Design the rod that joins the piston of a 20 mm air cylinder to its tool plate. z = 0 is the rod's front end, in the plate.

- Plate: seat 1.2 deep, 9.1 x 10.1 with rounded corners, which must keep the rod from turning. An M6 screw enters 9.7 mm; the thread near its head may be incomplete.
- A spanner must hold the rod while the piston is clamped.
- Sliding bush, bore 10.03, and a lip seal for a 10 mm rod; retracted, the cover begins at z = 6.9.
- Rear end: a cushion ring from z = 46.8 to 52.6, then the piston to 56.2, both with 7 mm bores. An M6 cap nut with 6.5 mm of full thread clamps them at 4 N m. A 7 x 1 O-ring in the piston's front end seals on the rod from z = 52.6 to 53.9.
- The front end is pushed through the bush and seal.
- Force: 314 N out, 236 N back, shocks to about 2 kN.
- Damp air, -10 to 60 °C; 10,000 a year.

Seal and bush set the surface: bright stainless 303 bar, turned at both ends and then ground to 9.97, for 0.06 of play. A 30° cone at the front end eases it into the seal, but does not spare the lip from the flats behind it, which end in sharp steps 0.5 high. The greased rod must therefore enter the seal through a thin tapered sleeve, set in the seal from the front and drawn off forwards.

Two flats, 9 across and 4.7 long, fit the plate's seat. They also take the spanner, and end 2.2 mm before the cover. The M6 hole starts with a 6.4 counterbore, 3 deep, which clears the screw's incomplete thread and leaves 6.7 engaged.

At z = 46.8 the rod steps down to a 6.97 stem. The shoulder bears on about 28 mm²; a 2 kN shock adds 71 MPa to the clamp's 118. The stem's seat ends 1 mm inside the piston, so the nut clamps the stack and not the stem. A 4.6 relief follows, then M6. Tightened to 4 N m, the nut gives about 4 / (0.2 × 0.006) = 3.3 kN, above the 2 kN shocks, and 200 MPa in the relief.

The part in build123d (millimetres):

```python
"""Piston rod. z runs from the front end to the stem's tip."""

import math
from build123d import *

STROKE = 30
COVER_L = 12
GAP = 5.7  # front cover to plate, retracted
PITCH = {4: 0.7, 5: 0.8, 6: 1, 8: 1}  # by thread size; M8 in its fine pitch
CORE = {m: round(m - p, 1) for m, p in PITCH.items()}
DRILL_POINT = 118
TAP_LEAD, CHIP_ROOM = 2.5, 1.5  # pitches beyond the full thread of a blind hole, and beyond the tap
EDGE = 0.15  # edge break
LEAD = 0.3  # lead-in chamfer
RUN_FIT = 0.03  # comes off the rod, which slides in its bush
SLIP_FIT = 0.03  # comes off the stem, which slips into 7 mm bores
SEAL_LEAD, SEAL_LEAD_ANGLE = 0.6, 30  # cone at the front end: its length, and its angle to the axis
SPIGOT_L = 2.2
HOLE_EDGE = 0.1
PILOT_DEPTH = 1.2
CENTRE_M = 6
ROD_D = 10
ROD_AF, ROD_FLAT_L = 9, 4.7  # spanner flats
ROD_THREAD_L = 12  # ISO 21287 inside thread
RUN_OUT_D, RUN_OUT_L = 6.4, 3  # counterbore that clears the centre screw's thread run-out (DIN 76-1)
STEM_D, STEM_M = 7, 6
STEM_SHORT = 1  # the stem's seat ends inside the piston, so that the nut clamps
STEM_RELIEF_D, STEM_RELIEF_W = 4.6, 1.5
STEM_TIP = 0.7
FRONT_LAND, REAR_LAND = 1, 0.6
SEAL_GROOVE_W = 2
BOSS_L = 4.3
NUT_THREAD_L = 6.5
FRONT_BUMPER_T = 1.5
COVER_TOP = COVER_L + SPIGOT_L
SEAL_LEAD_R = SEAL_LEAD * math.tan(math.radians(SEAL_LEAD_ANGLE))
PISTON_DISC_L = FRONT_LAND + SEAL_GROOVE_W + REAR_LAND
PISTON_Y = COVER_TOP + STROKE + FRONT_BUMPER_T
NUT_Y = PISTON_Y + PISTON_DISC_L
FRONT_BOSS_L = FRONT_BUMPER_T + BOSS_L
ROD_END_Y = -GAP - PILOT_DEPTH
ROD_SHOULDER = PISTON_Y - FRONT_BOSS_L - ROD_END_Y
STEM_RELIEF_AT = NUT_Y - STEM_SHORT - ROD_END_Y
ROD_L = NUT_Y + NUT_THREAD_L + STEM_TIP - ROD_END_Y


def section(points):
    """A half section (radius, height) to revolve about Z."""
    with BuildSketch(Plane.XZ, mode=Mode.PRIVATE) as sketch:
        with BuildLine():
            Polyline(*points, close=True)
        make_face()
    return sketch.sketch


def band(inner_d, outer_d, start, width):
    """The section of a ring or groove."""
    return section([(inner_d / 2, start), (outer_d / 2, start), (outer_d / 2, start + width), (inner_d / 2, start + width)])


def point_length(d, angle=DRILL_POINT):
    return d / 2 * math.tan(math.radians(90 - angle / 2))


def drilling(d, depth):
    """The section of a drilled hole that goes down from the origin and ends in the drill's point."""
    return section([(0, 0), (d / 2, 0), (d / 2, -depth), (0, -depth - point_length(d))])


def tap_depth(m, thread_l):
    return thread_l + TAP_LEAD * PITCH[m]


def core_depth(m, thread_l):
    return tap_depth(m, thread_l) + CHIP_ROOM * PITCH[m]


def blind_thread(m, thread_l, angle=DRILL_POINT):
    """The section of a countersunk blind hole that goes up from the origin, with thread_l of full thread."""
    tapped, drilled = tap_depth(m, thread_l), core_depth(m, thread_l)
    point = drilled + point_length(CORE[m], angle)
    return section([(0, 0), (m / 2 + EDGE, 0), (m / 2, EDGE), (m / 2, tapped), (CORE[m] / 2, tapped), (CORE[m] / 2, drilled), (0, point)])


def flats(across):
    """What two flats take off a rod."""
    with BuildSketch(mode=Mode.PRIVATE) as sketch:
        with PolarLocations(across / 2, 2):
            Rectangle(across, across, align=(Align.MIN, Align.CENTER))
    return sketch.sketch


def rims(part, z, *diameters):
    """The round edges of these diameters at height z."""
    level = part.edges().filter_by(GeomType.CIRCLE).filter_by_position(Axis.Z, z - 0.001, z + 0.001)
    return [edge for edge in level if any(abs(2 * edge.radius - d) < 0.001 for d in diameters)]


rod_r, stem_r = (ROD_D - RUN_FIT) / 2, (STEM_D - SLIP_FIT) / 2
shaft = [(rod_r - SEAL_LEAD_R, 0), (rod_r, SEAL_LEAD), (rod_r, ROD_SHOULDER)]
stem = [(stem_r, ROD_SHOULDER), (stem_r, STEM_RELIEF_AT), (STEM_M / 2, STEM_RELIEF_AT), (STEM_M / 2, ROD_L)]
with BuildPart() as rod:
    revolve(section([(0, 0), *shaft, *stem, (0, ROD_L)]), Axis.Z)
    chamfer(rims(rod, ROD_SHOULDER, 2 * rod_r), EDGE)
    chamfer(rims(rod, STEM_RELIEF_AT, 2 * stem_r), LEAD)
    chamfer(rims(rod, ROD_L, STEM_M), STEM_TIP)
    revolve(band(STEM_RELIEF_D, STEM_D, STEM_RELIEF_AT, STEM_RELIEF_W), Axis.Z, mode=Mode.SUBTRACT)
    revolve(blind_thread(CENTRE_M, ROD_THREAD_L), Axis.Z, mode=Mode.SUBTRACT)
    revolve(Rot(180, 0, 0) * drilling(RUN_OUT_D, RUN_OUT_L), Axis.Z, mode=Mode.SUBTRACT)
    chamfer(rims(rod, 0, RUN_OUT_D), HOLE_EDGE)
    extrude(flats(ROD_AF), ROD_FLAT_L, mode=Mode.SUBTRACT)

result = rod.part
```
